- Keep a mechanic's hands off a spinning shaft coupling from above, in a boat's engine bay. The engine beds already shield both sides.
- Datum: the shaft's axis, and the joint face between coupling and gearbox flange.
- The coupling is 130 mm across and reaches 50 mm aft. The gearbox flange, of the same diameter, reaches 13 mm forward. The gearbox case starts at 15 mm forward.
- The coupling can move 3 mm in any direction with the engine.
- The beds' flanges lie 50 mm above the axis and are flat from 250 to 326 mm to each side. Each has an M6 thread 286 mm from the axis and 30 mm aft of the joint.
- A hand may push down with 20 N. Nobody stands on it.
- It must come off for service. Oil mist and damp salt air. 12 a year.

The guard only has to stop a hand, so I fold a light bridge from 2 mm 5052 sheet that spans from bed to bed. It is a hat shape, 512 mm wide inside, with a 50 mm foot on each flange.

Its underside is 95 mm above the shaft's axis, 30 mm clear of the coupling. Taken as a simple beam 80 mm wide, it sags 15 mm under 20 N and sees about 48 MPa. It therefore stays clear, even with 3 mm of engine movement. It would not carry a person.

It runs from 70 mm aft of the joint to 10 mm forward. That covers the coupling and stops 5 mm short of the gearbox case, leaving the last 3 mm of the flange uncovered.

One screw in each foot, through a 6.6 mm hole, lets it lift off. Laser cutting and four bends make it, and it stays bare.

The model, in CadQuery:

```python
"""Coupling guard, drawn where it stands in the boat: X forward, Y to port, Z up.

The shaft's axis lies at y = 0, z = 170, and the joint face between coupling and gearbox flange at x = 772.
"""

import cadquery as cq

THIN_T = 2
BED_Y = 236
BED_Z = 220
JET_Z = 170
GUARD_X = (702, 782)
MOUNT_Y = 286
SIDES = (1, -1)

GUARD_SCREWS = [(sum(GUARD_X) / 2, side * MOUNT_Y) for side in SIDES]

top, foot = JET_Z + 95, MOUNT_Y + 20
wall = BED_Y + 20
inner, outer = THIN_T, 2 * THIN_T  # bend radii

result = (
    cq.Workplane("YZ", origin=(GUARD_X[0], 0, 0))
    .moveTo(0, top)
    .lineTo(wall - inner, top)
    .tangentArcPoint((inner, -inner))
    .lineTo(wall, BED_Z + outer)
    .tangentArcPoint((outer, -outer))
    .lineTo(foot, BED_Z)
    .lineTo(foot, BED_Z + THIN_T)
    .lineTo(wall + outer, BED_Z + THIN_T)
    .tangentArcPoint((-inner, inner))
    .lineTo(wall + THIN_T, top - inner)
    .tangentArcPoint((-outer, outer))
    .lineTo(0, top + THIN_T)
    .close()
    .extrude(GUARD_X[1] - GUARD_X[0])
    .mirror("XZ", union=True)
    .copyWorkplane(cq.Workplane("XY", origin=(0, 0, BED_Z + THIN_T)))
    .pushPoints(GUARD_SCREWS)
    .hole(6.6, THIN_T)
)
```
